A 6 mm steel pin locks two telescoping tubes of a toilet frame, and this piece keeps the pin from working out while letting a carer pull it with finger and thumb, at 40 N or less. From the axis of the 26 mm outer tube, the pin's 9 mm head lies 15 to 17 mm out on one side and its tip reaches 17 mm on the other; the pin has to be held for good by its head. Along the tube there is 18 mm of room, centred on the pin. It carries no body weight but lives in bathroom damp, goes on and off for years, and is needed 160,000 times a year.

A C-shaped spring that snaps round the tube needs no moving parts. Acetal suits it: it is springy and hardly changes in damp, where nylon would soften and let go too easily. It is moulded round the pin's head, with 2 mm of plastic under the head and 2.5 mm over it, in a boss that rises to 19.5 mm.

The arms pass the tube's widest line and end 46° from the point opposite the boss. Each must open about 3.5 mm to let the tube through; I estimate a pull of 24 to 32 N to free it, to be tested. The tips are rounded at 0.8 mm, so they ride over the tube.

Between boss and tips the arms arch 0.8 mm clear of the tube, and the tips are set 0.2 mm inside its surface, of which their rounding leaves 0.1 mm. The clip thus bears at three places and sits without rattle. It is 17 mm wide, inside the 18 mm allowed.

The part in CadQuery (millimetres):

```python
"""Clip band. A C round z, with the boss toward -y. It bears on the tube under the boss and at its two tips."""

from math import cos, radians, sin, tan
import cadquery as cq

TUBE_D = 26
BAND_D, BAND_W, BAND_R, TIP_ANGLE = 32.6, 17, 0.8, 46
ARM_ARCH, TIP_PRELOAD = 0.8, 0.2  # the arms arch over the tube and their tips press on it
BOSS_D, BOSS_TOP, BOSS_FOOT, BOSS_FOOT_W = 11, 19.5, 11, 21
PIN_D, PIN_TIP, PIN_NOSE_R = 6, 17, 2.5
HEAD_D, HEAD_T, HEAD_AT, HEAD_R = 9, 2, 15, 0.4  # moulded into the boss
DRAFT = 1


def pin_section():
    """Half the pin's section: x is the radius."""
    return (
        cq.Sketch()
        .polygon([
            (0, -HEAD_AT - HEAD_T), (HEAD_D / 2, -HEAD_AT - HEAD_T), (HEAD_D / 2, -HEAD_AT),
            (PIN_D / 2, -HEAD_AT), (PIN_D / 2, PIN_TIP), (0, PIN_TIP), (0, -HEAD_AT - HEAD_T),
        ])
        .vertices(cq.selectors.BoxSelector((1, 0, -1), (HEAD_D, PIN_TIP + 1, 1)))
        .fillet(PIN_NOSE_R)
        .reset()
        .vertices(cq.selectors.BoxSelector((1, -HEAD_AT - HEAD_T - 1, -1), (HEAD_D, 0, 1)))
        .fillet(HEAD_R)
        .reset()
    )


def make_clip_pin():
    return cq.Workplane("XZ").placeSketch(pin_section()).revolve(360, (0, 0), (0, 1))


tip = cq.Vector(sin(radians(TIP_ANGLE)), cos(radians(TIP_ANGLE)), 0)
half_w = BAND_W / 2
lean = half_w * tan(radians(DRAFT))  # what the draft takes off each wall at the band's edge

# A quarter of the band: x > 0, z > 0
inner = cq.Edge.makeThreePointArc(
    cq.Vector(0, -TUBE_D / 2, 0),
    cq.Vector(TUBE_D / 2 + ARM_ARCH, 0, 0),
    tip * (TUBE_D / 2 - TIP_PRELOAD),
)
inner_r = inner.radius()
bore = (
    cq.Workplane("YZ", origin=inner.arcCenter().toTuple())
    .polyline([(0, 0), (inner_r, 0), (inner_r + lean, half_w), (0, half_w)])
    .close()
    .revolve(360, (0, 0), (0, 1))
)
gap = (
    cq.Workplane(cq.Plane(origin=(0, 0, 0), xDir=(-tip.y, tip.x, 0), normal=tip.toTuple()))
    .polyline([(0, 0), (BAND_D, 0), (BAND_D, half_w), (-lean, half_w)])
    .close()
    .extrude(BAND_D)
)
arm = (
    cq.Workplane("YZ")
    .polyline([(0, 0), (-BAND_D / 2, 0), (-BAND_D / 2 + lean, half_w), (0, half_w)])
    .close()
    .revolve(180, (0, 0), (0, 1))
    .cut(bore)
    .cut(gap)
)
arm = (
    arm.edges()
    .filter(lambda e: e.Center().y > 0 and e.Length() > BAND_W / 4 and e.geomType() != "CIRCLE")
    .fillet(BAND_R)
)
band = arm.mirror("XY", union=True).mirror("YZ", union=True)

boss = (
    cq.Workplane("XZ", origin=(0, -BOSS_FOOT, 0))
    .ellipse(BOSS_FOOT_W / 2, (BAND_W - BAND_R) / 2)
    .workplane(offset=BOSS_TOP - BOSS_FOOT)
    .circle(BOSS_D / 2)
    .loft()
    .cut(cq.Workplane("XY").circle((BAND_D + TUBE_D) / 4).extrude(BAND_W / 2, both=True))
)
band = band.union(boss).faces("<Y").edges().fillet(BAND_R)
band = band.cut(make_clip_pin().rotate((0, 0, 0), (1, 0, 0), -90))

result = band
```
